A lever switch must click into 0 and into positions 45° either side. Sprung rollers press on a wheel on its shaft; design the wheel. Depths run rearward from the mounting plate's rear face.

- **Shaft:** 6 mm square. A 2 x 10 mm cross pin, 11.05 mm deep, must be trapped lengthwise but not drive.
- **Front:** the wheel steadies the shaft in the plate's 12.3 mm bore, 4 mm long.
- **Rear:** a stop plate at 12.15 mm.
- **Rollers:** two, above and below, 2.5 x 11.8 mm, centred 6.15 mm deep. At rest their centres are 12 mm from the axis. Two springs push each: 23 N a spring at rest, rising 5.8 N per mm.
- **Room:** 13.5 mm radius at rest.
- **Contacts:** their springs start to pull away from 0 about 14° from it.
- **Torque:** 2.5 N·m at most, contacts included.
- **Conditions:** greased, damp, -25 to +40 °C.
- **Number:** 50,000 a year.

The torque limit and the contact springs shape the track. Eight notches lie 45° apart. The crests beside 0 stand at 18°, not midway at 22.5: there the contact springs have only just begun to pull, so the rollers can still draw the lever back to 0.

Each crest lifts a roller 2.4 mm, which raises a spring from 23 to 37 N. Four springs at a mean 30 N take 4 x 30 x 2.4 = 288 N·mm. Over 18° that averages 0.92 N·m before friction. The limit is on the peak, about 13° from 0: there the track lifts the rollers 9.7 mm per radian, against 34.5 N a spring. That takes 4 x 34.5 x 9.7 = 1,340 N·mm, or 1.34 N·m, leaving 1.16 N·m for friction and the contacts.

The wheel is moulded in glass-filled nylon. The track is 12 mm wide and has no draft, so the rollers bear along their length. Eight 3.8 mm holes thin the body.

A 12 mm hub, 3.5 mm long, runs in the plate's bore. A slot in the rear face, 2.2 mm deep and closed by the stop plate, traps the pin. It is 3 mm wide for a 2 mm pin, so the square drives.

The part in FreeCAD (millimetres):

```python
"""Star wheel. Z points rearward along the shaft; z = 0 is the middle of the track, 6.15 behind the mounting plate's rear face."""

import FreeCAD as App
import Part
from FreeCAD import Vector
from math import cos, radians, sin, tan

DRAFT = 0.5
PLAY = 0.1
LEAD = 0.4  # lead-in of what is pushed together blind
STEP = 45  # from 0 to 1 and to 2
PLATE_T = 4
SHAFT = 6
PIN_D = 2
PIN_L = 10
HUB = 12
SQUARE = SHAFT + PLAY
STAR_TOOTH = [(10.5, 0, 0.8), (11.8, 8, 6), (13.3, 18, 0.7), (12.1, 34, 6), (10.6, STEP, 0.8)]
STAR_W = 12
STAR_CORES = 8.3
STAR_CORE_D = 3.8


def polar(r, angle):
    return r * cos(radians(angle)), r * sin(radians(angle))


STAR_OUTLINE = [(*polar(r, angle + turn), rounding) for turn in range(0, 360, 2 * STEP)
                for r, angle, rounding in STAR_TOOTH + [(r, 2 * STEP - angle, rounding) for r, angle, rounding in STAR_TOOTH[-2:0:-1]]]


def blank(corners, z):
    """The face at z within a closed polyline, each corner (x, y, radius) rounded."""
    points = [Vector(x, y, z) for x, y, _ in corners]
    arcs = []
    for i, (x, y, radius) in enumerate(corners):
        corner = points[i]
        back = (points[i - 1] - corner).normalize()
        ahead = (points[(i + 1) % len(points)] - corner).normalize()
        inward = (back + ahead).normalize()
        half_angle = back.getAngle(ahead) / 2
        reach = radius / tan(half_angle)
        middle = corner + inward * (radius / sin(half_angle) - radius)
        arcs.append((corner + back * reach, middle, corner + ahead * reach))
    edges = []
    for i, arc in enumerate(arcs):
        edges.append(Part.LineSegment(arcs[i - 1][2], arc[0]).toShape())
        edges.append(Part.Arc(*arc).toShape())
    return Part.Face(Part.Wire(edges))


def square(side, z):
    s = side / 2
    return Part.makePolygon([Vector(-s, -s, z), Vector(s, -s, z), Vector(s, s, z), Vector(-s, s, z), Vector(-s, -s, z)])


def drafted(side, z, amount, angle=DRAFT):
    """Extrudes a square along Z, narrowing by the draft angle (widening, if that is negative)."""
    end = side - 2 * abs(amount) * tan(radians(angle))
    return Part.makeLoft([square(side, z), square(end, z + amount)], True, True)


def cores(spots, d, floor, mouth):
    """Moulded holes, d across at the floor and opening toward the mouth."""
    depth = abs(mouth - floor)
    direction = Vector(0, 0, 1 if mouth > floor else -1)
    return [Part.makeCone(d / 2, d / 2 + depth * tan(radians(DRAFT)), depth, Vector(x, y, floor), direction)
            for x, y in spots]


def shaft_seat(z, *depths):
    """The square seat on the shaft, narrowest at z, with a lead-in at the end of the first depth, which is negative."""
    seat = [drafted(SQUARE, z, depth, -DRAFT) for depth in depths]
    return seat + [drafted(SQUARE + 2.5 * LEAD, z + depths[0], 2 * LEAD, 30)]


half, hub = STAR_W / 2, PLATE_T - 0.5

# no draft, so that the rollers bear along their length
body = blank(STAR_OUTLINE, -half).extrude(Vector(0, 0, STAR_W))
spots = [polar(STAR_CORES, angle + STEP / 2) for angle in range(0, 360, STEP)]
for mouth in (half, -half):
    for core in cores(spots, STAR_CORE_D, 0, mouth):
        body = body.cut(core)

body = body.fuse(Part.makeCone(HUB / 2 - 0.05, HUB / 2, hub, Vector(0, 0, -half - hub))).removeSplitter()

for tool in shaft_seat(0, -half - hub, half):
    body = body.cut(tool)

# the pin only keeps the shaft from sliding out; the square drives
length, width, depth = PIN_L + 0.4, PIN_D + 1, PIN_D + 2 * PLAY
slot = Part.makeBox(length, width, depth, Vector(-length / 2, -width / 2, half - depth))
slot = slot.makeFillet(0.6, [e for e in slot.Edges if e.BoundBox.ZLength > depth / 2])
body = body.cut(slot)

result = body.removeSplitter()
Part.show(result)
```
